- Customers bolt their equipment to a mobile robot by two of these, lying along its deck.
- Datum: the middle of the rail's underside; x along it.
- Must take slot nuts for M5: 12 mm long, 10.6 mm wide and 5 mm high under the lips, with a neck 5.9 mm wide. A nut must slide from one end to the other.
- Stands on a flat deck over a steel beam 800 mm long, with M5 threads at x = ±53, ±159 and ±371 mm. Countersunk M5 screws with 11.2 mm heads hold it.
- Room across: a lid opens 18 mm from the rail's centreline on one side. Height: at most 20 mm.
- Load: 392 N downwards, anywhere along the top.
- Handled daily, indoors.
- 300 a year.

A constant section with an undercut groove is what extrusion does well, and a die this small is a modest tool. The 6063-T6 profile is sawn to 800 mm to match the beam, then drilled and anodised against wear from the nuts.

The section is 30 × 15 mm, which leaves 3 mm to the lid. Its groove has a 6.2 mm mouth, 3 mm lips and a chamber of 13 × 6 mm, so the nut runs freely. Two closed voids beside the groove save metal.

The fixing screws must not block the nuts. Under the groove I leave a 6 mm floor, and the 3.1 mm heads sink flush into it. To get them there, an 11.5 mm hole is drilled through the lips above each screw. The price is that a nut centred at one of those six places keeps only about a third of its bearing on the lips, so equipment is better clamped beside them.

CAD program (build123d, mm):

```python
"""Rail."""

from typing import NamedTuple
from build123d import *

RAIL_L = 800
RAIL_W = 30
RAIL_H = 15
RAIL_SLOT, RAIL_LIP, RAIL_ROOM, RAIL_DEEP = 6.2, 3, 13, 9  # groove for slot 6 nuts, M5
RAIL_PITCH, RAIL_ACCESS = 106, 11.5
RAIL_SCREWS = [k * RAIL_PITCH for k in (-3.5, -1.5, -0.5, 0.5, 1.5, 3.5)]
PITCH = {3: 0.5, 4: 0.7, 5: 0.8, 6: 1, 10: 1.5}
CLEAR = {3: 3.4, 4: 4.5, 5: 5.5, 6: 6.6, 10: 11}
SUNK_HEAD = {3: (6.72, 2), 4: (8.96, 2.5), 5: (11.2, 3), 6: (13.44, 4), 10: (22.4, 6)}  # ISO 10642: head, key
UP = (Align.CENTER, Align.CENTER, Align.MIN)
Z = Vector(0, 0, 1)


class Drilled(NamedTuple):
    """A hole from `at`, along `way`. A tapped one has its thread's diameter as far as `thread`, and the core's beyond."""
    at: Vector
    way: Vector
    d: float
    depth: float
    thread: float = 0
    reamed: bool = False
    sink: float = 0
    blind: bool = False


def clear(at, way, size, depth, sink=0):
    return Drilled(Vector(at), way, CLEAR[size], depth, sink=sink)


def drill(holes):
    for hole in holes:
        with Locations(Plane(hole.at, z_dir=hole.way)):
            Cylinder(hole.d / 2, hole.thread or hole.depth, align=UP, mode=Mode.SUBTRACT)
            if 0 < hole.thread < hole.depth:
                Cylinder((hole.d - PITCH[hole.d]) / 2, hole.depth, align=UP, mode=Mode.SUBTRACT)
            if hole.sink:
                Cone(hole.sink / 2, 0, hole.sink / 2, align=UP, mode=Mode.SUBTRACT)


def outline(points):
    """A face through corners (x, y), or (x, y, radius) where they are rounded."""
    area = sum(a[0] * b[1] - b[0] * a[1] for a, b in zip(points, [*points[1:], points[0]]))
    with BuildSketch() as face:
        Polygon(*[p[:2] for p in (points if area > 0 else points[::-1])], align=None)
        for x, y, radius in (p for p in points if len(p) == 3):
            fillet(face.vertices().sort_by_distance((x, y, 0))[0], radius)
    return face.sketch


def rail_section():
    """The extrusion's outline and its two voids, as (y, z) corners."""
    lip, floor = RAIL_H - RAIL_LIP, RAIL_H - RAIL_DEEP
    half = [(RAIL_W / 2 - 1, 0), (RAIL_W / 2, 1), (RAIL_W / 2, RAIL_H - 1), (RAIL_W / 2 - 1, RAIL_H), (RAIL_SLOT / 2, RAIL_H), (RAIL_SLOT / 2, lip), (RAIL_ROOM / 2, lip), (RAIL_ROOM / 2, floor)]
    void = [(RAIL_ROOM / 2 + 2.5, 2.5), (RAIL_W / 2 - 2.5, 2.5), (RAIL_W / 2 - 2.5, RAIL_H - 2.5), (RAIL_ROOM / 2 + 2.5, RAIL_H - 2.5)]
    return half + [(-y, z) for y, z in half[::-1]], [void, [(-y, z) for y, z in void[::-1]]]


def rail_holes():
    """The screws lie flush with the groove's floor, so that a nut slides from end to end."""
    heads = [Drilled(Vector(x, 0, RAIL_H), -Z, RAIL_ACCESS, RAIL_LIP + 1, blind=True) for x in RAIL_SCREWS]
    return heads + [clear((x, 0, RAIL_H - RAIL_DEEP), -Z, 5, RAIL_H - RAIL_DEEP, sink=SUNK_HEAD[5][0]) for x in RAIL_SCREWS]


edge, voids = rail_section()
with BuildPart() as rail:
    with BuildSketch(Plane.YZ):
        add(outline(edge))
        for void in voids:
            add(outline(void), mode=Mode.SUBTRACT)
    extrude(amount=RAIL_L / 2, both=True)
    drill(rail_holes())

result = rail.part
```
